The base stands on a table and holds a SCARA arm's shoulder drive. Datum: shoulder axis at table level, arm toward -x.

- Table: M8 bolts at x -45 and 105, y ±85; 6 mm dowels at (30, ±85).
- Steel ring on top, z 159: spigot Ø109.9 × 3, six M6 from 0° on a 124 circle, 4 mm dowel at radius 62, 165°. The drive enters from above and hangs from it: Ø107 down to z 126, then 60 square to z 24.
- M10 stop screws: (79.7, ±41.8).
- Hose fitting M32: x 125, through the top.
- Rear plate 120 × 136 on x 159: M4 at y ±53, z 24, 85, 146.
- Bottom plate, above table level, earthed through its bare seat: M4 at (-43, ±43), (45, ±61), (125, ±61).
- Connector bracket, bearing up at z 9: M4 at (63, ±42).
- Earth screw M4: (60, -22).

Loads: 77 N m tilting, 125 N m twisting. Indoors; 1,200 a year.

The base is a hollow box with a wide foot, and 1,200 a year pays for a die. I cast it in A356 by gravity, lying on its side round a sand core, then mill top, underside and back and paint it with all seats masked. The back needs the cutter because it has no draft. The die parts at y = 0, so the foot's top falls away 1° to both sides.

Walls are 5.5 mm and the back 8 mm, for the rear plate's threads. Round the shoulder the deck is 14 mm thick. That leaves 12 mm of thread for the stop screws under their 2 mm sinks; an arm that leans on one at full torque pushes it with 125 / 0.085 = 1.5 kN, as the arm's buffer meets the screw's head 85 mm out. A crash is harder. At 400°/s, 6 kg at 550 mm carries 44 J, and the buffer's 11 mm can't take that up with less than 4 kN; the arm's own mass adds to it. I haven't shown that the threads hold this, so a loaded arm must be run into both stops at full speed on a sand-cast trial base before the die is ordered. Behind x 96 the top is back at 5.5 mm, which suits the hose fitting's locknut.

The Ø110 bore lets the Ø107 drive in from above. The foot is 12 mm thick, with Ø22 spot faces that give the bolts level seats on the drafted top. Underneath, a 4 mm recess keeps the bottom plate off the table, and two ears reach into the hatch for the bracket.

The part in CadQuery (millimetres):

```python
"""Base."""

import math
import cadquery as cq

J1_RANGE = 132
OVERRUN = 1.5
CLEAR = {3: 3.4, 4: 4.5, 5: 5.5, 6: 6.6, 8: 9}
LEAD_IN = 0.5
PIN_D = 4
PIN_L = 10
REAM_STOCK = 0.2
SCREW_HEADS = {"ISO4762": {3: (5.5, 3, 2.5), 4: (7, 4, 3), 5: (8.5, 5, 4), 6: (10, 6, 5), 8: (13, 8, 6), 10: (16, 10, 8)}, "ISO7380": {3: (5.7, 1.65, 2), 4: (7.6, 2.2, 2.5), 5: (9.5, 2.75, 3)}}
BASE_R, BASE_REAR, BASE_TOP, BASE_EDGE, FOOT_BLEND = 73, 159, 159, 3, 3
BASE_WALL, BASE_BACK_WALL, DECK, DECK_END = 5.5, 8, 14, 87
FOOT_T, FOOT_NOSE, FOOT_CORNER, FOOT_R = 12, -83, -63, 10
FOOT_HALF = 95
FOOT_HOLES, FOOT_SPOT_D, FOOT_SPOT_Z = [(x, y) for x in (-45, 105) for y in (-85, 85)], 22, 11  # M8 table bolts on spot faces
FOOT_DOWELS, DOWEL_D = [(30, -85), (30, 85)], 6  # H7
EARS, EAR_W, EAR_SEAT, EAR_TOP, EAR_FACED = [(63, -42), (63, 42)], 18, 9, 17, 102  # the connector bracket is screwed up against them
SUMP_INSET, SUMP_DEPTH, HATCH_INSET = 7, 4, 18  # recess and opening under the base
BOTTOM_SCREWS = [(x, side * y) for x, y in ((-43, 43), (45, 61), (125, 61)) for side in (-1, 1)]
REAR_MIDDLE = 85
REAR_OPENING = (92, 108)
REAR_SCREWS = [(y, z) for y in (-53, 53) for z in (-61, 0, 61)]  # from the plate's middle
CONDUIT_X = 125
CONDUIT_HOLE = 32.5
RING_SPIGOT_D = 110
RING_CIRCLE = 124
RING_SCREWS = 6
RING_PIN_ANGLE = 165
BUFFER = (20, 42)
STOP_SCREW = 10
STOP_SINK_D = 16.5
STOP_CIRCLE, STOP_SINK = 90, 2
CAST_FILLET = 3
SKIN_DRAFT = 1
STOCK = 1.5
BASE_EARTH_AT = (60, -22)


def tan(degrees):
    return math.tan(math.radians(degrees))


def polar(radius, degrees):
    return (radius * math.cos(math.radians(degrees)), radius * math.sin(math.radians(degrees)))


def stop_places():
    angle = 180 - J1_RANGE - OVERRUN - math.degrees(math.asin((BUFFER[1] + SCREW_HEADS["ISO4762"][STOP_SCREW][0]) / 2 / STOP_CIRCLE))
    return [polar(STOP_CIRCLE, side * angle) for side in (-1, 1)]


RING_PIN = polar(RING_CIRCLE / 2, RING_PIN_ANGLE)


def level(z):
    return cq.Workplane("XY", origin=(0, 0, z))


def base_plan(inset, rear, radius, z=0):
    r = BASE_R - inset
    return (
        level(z)
        .moveTo(0, r)
        .threePointArc((-r, 0), (0, -r))
        .lineTo(rear - radius, -r)
        .tangentArcPoint((rear, radius - r), relative=False)
        .lineTo(rear, r - radius)
        .tangentArcPoint((rear - radius, r), relative=False)
        .close()
    )


def sump_plan():
    return base_plan(SUMP_INSET, BASE_REAR - SUMP_INSET, 10)


def hatch_plan():
    return base_plan(HATCH_INSET, BASE_REAR - HATCH_INSET, 8)


def base_body():
    """The base's outside. It parts at y = 0, so the top of the foot falls away to both sides."""
    edge = FOOT_HALF + 1
    foot = (
        cq.Workplane("XY")
        .moveTo(FOOT_CORNER, -FOOT_HALF)
        .threePointArc((FOOT_NOSE, 0), (FOOT_CORNER, FOOT_HALF))
        .lineTo(BASE_REAR, FOOT_HALF)
        .lineTo(BASE_REAR, -FOOT_HALF)
        .close()
        .extrude(BASE_TOP)
        .edges("|Z")
        .fillet(FOOT_R)
    )
    return (
        cq.Workplane("YZ")
        .polyline([(-edge, 0), (edge, 0), (edge, FOOT_T), (0, FOOT_T + edge * tan(SKIN_DRAFT)), (-edge, FOOT_T)])
        .close()
        .extrude(2 * BASE_REAR, both=True)
        .union(base_plan(0, BASE_REAR, BASE_EDGE + 1).extrude(BASE_TOP))
        .faces(">Z")
        .edges()
        .fillet(BASE_EDGE / 2)
        .edges(cq.selectors.BoxSelector((-BASE_R - 1, 1 - edge, FOOT_T), (BASE_REAR + 1, edge - 1, 2 * FOOT_T)))
        .fillet(FOOT_BLEND)
        .intersect(foot)
    )


def base_room():
    deck = (
        cq.Workplane("XZ")
        .polyline([(-BASE_R, BASE_TOP), (-BASE_R, BASE_TOP - DECK), (DECK_END, BASE_TOP - DECK), (DECK_END + DECK, BASE_TOP)])
        .close()
        .extrude(BASE_R, both=True)
    )
    return (
        base_plan(BASE_WALL, BASE_REAR - BASE_BACK_WALL, 6, FOOT_T)
        .extrude(BASE_TOP - BASE_WALL - FOOT_T)
        .faces("<Z or >Z")
        .edges()
        .fillet(CAST_FILLET)
        .cut(deck)
    )


def base_ears():
    """Two ears that reach into the hatch from the side walls, as cast."""
    ear_x, ear_y = EARS[1]
    slots = (
        cq.Workplane("XY")
        .pushPoints([(x, 1.5 * y) for x, y in EARS])
        .slot2D(ear_y + EAR_W, EAR_W, 90)
        .extrude(EAR_TOP + 1)
    )
    opening = (
        hatch_plan()
        .extrude(EAR_TOP + 1)
        .cut(slots)
        .edges("|Z")
        .filter(lambda e: abs(e.Center().x - ear_x) < EAR_W and abs(e.Center().y) > BASE_R - HATCH_INSET - 1)
        .fillet(CAST_FILLET)
    )
    return (
        level(EAR_SEAT - STOCK)
        .center(ear_x, 0)
        .rect(EAR_W + 2 * CAST_FILLET + 1, 2 * BASE_R - BASE_WALL)
        .extrude(EAR_TOP - EAR_SEAT + STOCK)
        .cut(opening)
    )


def rear_plane():
    return cq.Workplane("YZ", origin=(BASE_REAR, 0, REAR_MIDDLE))


base = (
    base_body()
    .cut(base_room())
    .cut(hatch_plan().extrude(FOOT_T + 1))
    .union(base_ears())
    .cut(sump_plan().extrude(SUMP_DEPTH))
    .cut(level(0).center(EARS[0][0], 0).rect(2 * EAR_W, EAR_FACED).extrude(EAR_SEAT))
    .cut(level(FOOT_SPOT_Z).pushPoints(FOOT_HOLES).circle(FOOT_SPOT_D / 2).extrude(FOOT_T))
    .cut(rear_plane().rect(*REAR_OPENING).extrude(-BASE_BACK_WALL - 1).edges("|X").fillet(8))
)

base = (
    base.copyWorkplane(level(EAR_TOP))
    .pushPoints(EARS)
    .hole(4, EAR_TOP - EAR_SEAT)
    .copyWorkplane(rear_plane())
    .pushPoints(REAR_SCREWS)
    .hole(4, BASE_BACK_WALL + 1)
)

base = (
    base.copyWorkplane(level(BASE_TOP))
    .pushPoints([(0, 0)])
    .cskHole(RING_SPIGOT_D, RING_SPIGOT_D + 2 * LEAD_IN, 90, DECK + 1)
    .polarArray(RING_CIRCLE / 2, 0, 360, RING_SCREWS)
    .hole(6, DECK + 1)
    .pushPoints(stop_places())
    .cboreHole(STOP_SCREW, STOP_SINK_D, STOP_SINK, DECK + 1)
    .pushPoints([RING_PIN])
    .hole(PIN_D, PIN_L / 2)
    .pushPoints([RING_PIN])
    .hole(PIN_D - REAM_STOCK, PIN_L / 2 + 1)
    .pushPoints([(CONDUIT_X, 0)])
    .hole(CONDUIT_HOLE, DECK)
    .pushPoints([BASE_EARTH_AT])
    .hole(4, DECK + 1)
)

base = base.copyWorkplane(level(FOOT_T + 2))
for places, d in ((FOOT_HOLES, CLEAR[8]), (FOOT_DOWELS, DOWEL_D), (BOTTOM_SCREWS, 4)):
    base = base.pushPoints(places).hole(d, FOOT_T + 2)

result = base
```
